A stiff metal shell presses on a patient's shin while a motor moves the knee. This part lies between shell and trousers.

- The shell is 4.76 mm thick, with an inner radius of 57 mm and a 26 mm flat at the outer side of the leg. Unrolled along its outer face, from the outer side of the leg forward and from the knee axis up, its corners are (-26, -172), (72, -190), (78, -294), (136, -294), (136, -117), (110, -122), (25, -102) and (-26, -109) mm.
- Inside the shell, four screw heads stand 2.2 mm proud, at (±6.5, -112) and (±6.5, -160). Six rivet heads stand there too: 1.9 mm proud at (64, -127), (64, -145), (106, -221) and (106, -245), and 3.7 mm at (-19, -126) and (-19, -146), where they hold the strap's end.
- The top of the shell pushes with up to 480 N.
- Calves measure 300 to 440 mm round. A strap closes the cuff past the shell's end at 136.
- No metal edge may touch the leg.
- It comes off for washing and for reaching the screws.
- 200 a year.

The liner is fabric-faced foam, cut flat and laid into the shell by hand, so no forming tool is needed. It is 6 mm thick, which leaves 3.8 mm over the screw heads and 2.3 mm over the two highest rivets.

It follows the shell's stepped outline and stands at least 3.5 mm past it, so the metal edges stay covered. At the top it goes on much further, some 24 mm or more over most of the front, because the shell pushes hardest there and a bare rim would dig in. The rear margin is only 3.7 mm, which keeps bulk out of the fold of the knee.

Past the shell's end the upper part runs on for 47 mm as a soft flap. The strap draws it round the calf, so one liner fits thin and thick legs.

Hook tape bonded to the shell holds the fabric, and the liner peels off for washing.

The part in CadQuery (millimetres):

```python
"""Shin liner."""

import math
import cadquery as cq

LINK_OUT, LINK_T = -3.5, 6
SHIN_T = 4.76
CALF_R, CALF_FLAT = 62, 13
CALF_Y = CALF_R + LINK_T - LINK_OUT
SHIN_REAR, SHIN_END = -26, 136
LINER_T = 6
MIDDLE_R = CALF_R - SHIN_T - LINER_T / 2

# Corners are (station, z, radius), stations along the calf line from x = 0.
SHIN_LINER = [
    (SHIN_REAR - 4, -175, 12), (68, -193, 18), (74, -300, 16), (SHIN_END + 8, -300, 16), (SHIN_END + 10, -193, 14),
    (190, -187, 12), (190, -87, 20), (130, -70, 90), (40, -78, 60), (SHIN_REAR - 4, -103, 10)]


def rounded(corners):
    """The edges of an outline through corners (x, y, radius), counter-clockwise."""
    edges, ends = [], []
    for k, (x, y, r) in enumerate(corners):
        p = cq.Vector(x, y)
        a, b = ((cq.Vector(*corners[j % len(corners)][:2]) - p).normalized() for j in (k - 1, k + 1))
        half = math.acos(a.dot(b)) / 2
        ends.append((p + a * (r / math.tan(half)), p + (a + b).normalized() * (r / math.sin(half) - r), p + b * (r / math.tan(half))))
    for k, (start, middle, end) in enumerate(ends):
        edges.append(cq.Edge.makeLine(ends[k - 1][2], start))
        edges.append(cq.Edge.makeThreePointArc(start, middle, end))
    return edges


def flat_x(s):
    """Place on the flat blank of station s on the calf line."""
    centre = max(-CALF_FLAT, min(s, CALF_FLAT))
    return centre + (s - centre) * MIDDLE_R / CALF_R


def bent(p, out):
    """A point of the flat blank on the bent liner, out beyond its middle."""
    centre = max(-CALF_FLAT, min(p.x, CALF_FLAT))
    a, r = (p.x - centre) / MIDDLE_R, MIDDLE_R + out
    return cq.Vector(centre + r * math.sin(a), CALF_Y - r * math.cos(a), p.y)


def wall(edge):
    """The cut through the stock along an edge of the flat blank."""
    count = max(4, round(edge.Length() / 5))
    spots = edge.positions([k / count for k in range(count + 1)])
    sides = [
        cq.Edge.makeSpline([bent(p, out) for p in spots], parameters=list(range(count + 1)))
        for out in (-LINER_T / 2 - 1, LINER_T / 2 + 1)
    ]
    return cq.Face.makeRuledSurface(*sides)


# Stock all round the calf, taller than the liner
outer_r, inner_r = MIDDLE_R + LINER_T / 2, MIDDLE_R - LINER_T / 2
sheet = (
    cq.Workplane("XY", origin=(0, CALF_Y, -310))
    .slot2D(2 * (CALF_FLAT + outer_r), 2 * outer_r)
    .slot2D(2 * (CALF_FLAT + inner_r), 2 * inner_r)
    .extrude(250)
)

# The liner is the shorter piece inside the outline
blank = rounded([(flat_x(s), z, r) for s, z, r in SHIN_LINER])
walls = cq.Shell.makeShell([wall(edge) for edge in blank])
liner = min(sheet.val().split(walls).Solids(), key=lambda solid: solid.BoundingBox().zlen)

result = cq.Workplane(obj=liner)
```
